Seal wanted between a control box and its lid. The box face has an opening of 228 x 234 mm with 4 mm corner radii. The lid measures 260 x 266 mm on the same centre. Twelve round stand-offs, 7.1 mm across, hold the lid 2.5 mm above the face. They take the lid's M4 screws, and their threads are open through to the inside of the box. From the centre they are at (±41, ±126), (±123, ±126) and (±123, ±42) mm. The box lives outdoors in dust, dew and sun, with up to about 60 °C inside. The lid comes off for service and must seal again afterwards. Both surfaces are thin painted sheet, so the seal must not push hard enough to bow them between screws. Ten a year, plus spares.

Thin sheet between screws calls for a soft seal, so I take closed-cell EPDM foam. It stands weather and 60 °C, and its closed cells don't soak up water.

The stand-offs fix the gap at 2.5 mm. Foam 4 mm thick is squeezed by 1.5 mm, or 37.5%, whoever tightens the screws. That takes up small waves in the sheet and leaves room to spring back when the lid is refitted.

The frame follows the opening inside and is 259 x 265 mm outside, half a millimetre within the lid's edge. Twelve 7.1 mm holes fit round the stand-offs and hold the frame in place during assembly. An unbroken strip 5.4 mm wide runs between these holes and the opening, so the holes don't break the seal line. The stand-offs' threads get round it, though: they open into the box, and water under a screw's head can creep down them. The gasket can't close that way, so I ask the lid's designer for a rubber-faced sealing washer, 10 mm across and 2 mm thick, under the head of each of the twelve M4 screws. The screws must then be 8 mm long: less 2 mm for the washer and 1.5 mm for the lid, that leaves 4.5 mm, which fills the stand-offs' 4 mm of thread. A 6 mm screw would reach only 2.5 mm into it. The model draws only the gasket, so the washers are still to come, and the box mustn't go outdoors without them.

It is cut in one piece from flat sheet, with no glued corners to leak.

The model, in FreeCAD:

```python
"""Gasket."""

import FreeCAD as App
import Part
from FreeCAD import Vector

PROFILE_R = 4
BOX_WINDOW = (228, 234)
BOX_LID = (260, 266)
LID_POST_D = 7.1
GASKET = 4
BOX_LID_SCREWS = [(a * x, b * z) for x, z in ((41, 126), (123, 126), (123, 42)) for a in (-1, 1) for b in (-1, 1)]


def rounded_box(width, height, depth, r):
    """Box centred on the origin, with its upright edges rounded."""
    box = Part.makeBox(width, height, depth, Vector(-width / 2, -height / 2, -depth / 2))
    upright = [e for e in box.Edges if e.BoundBox.ZLength > depth / 2]
    return box.makeFillet(r, upright)


def holes(points, d, depth):
    """Cutters for through holes, square to the XY plane."""
    return [Part.makeCylinder(d / 2, depth, Vector(x, y, -depth / 2)) for x, y in points]


def make_gasket():
    """Closed-cell foam, drawn at its free thickness."""
    piece = rounded_box(BOX_LID[0] - 1, BOX_LID[1] - 1, GASKET, PROFILE_R)
    window = rounded_box(*BOX_WINDOW, 2 * GASKET, PROFILE_R)
    return piece.cut([window] + holes(BOX_LID_SCREWS, LID_POST_D, 2 * GASKET))


result = make_gasket()
Part.show(result)
```
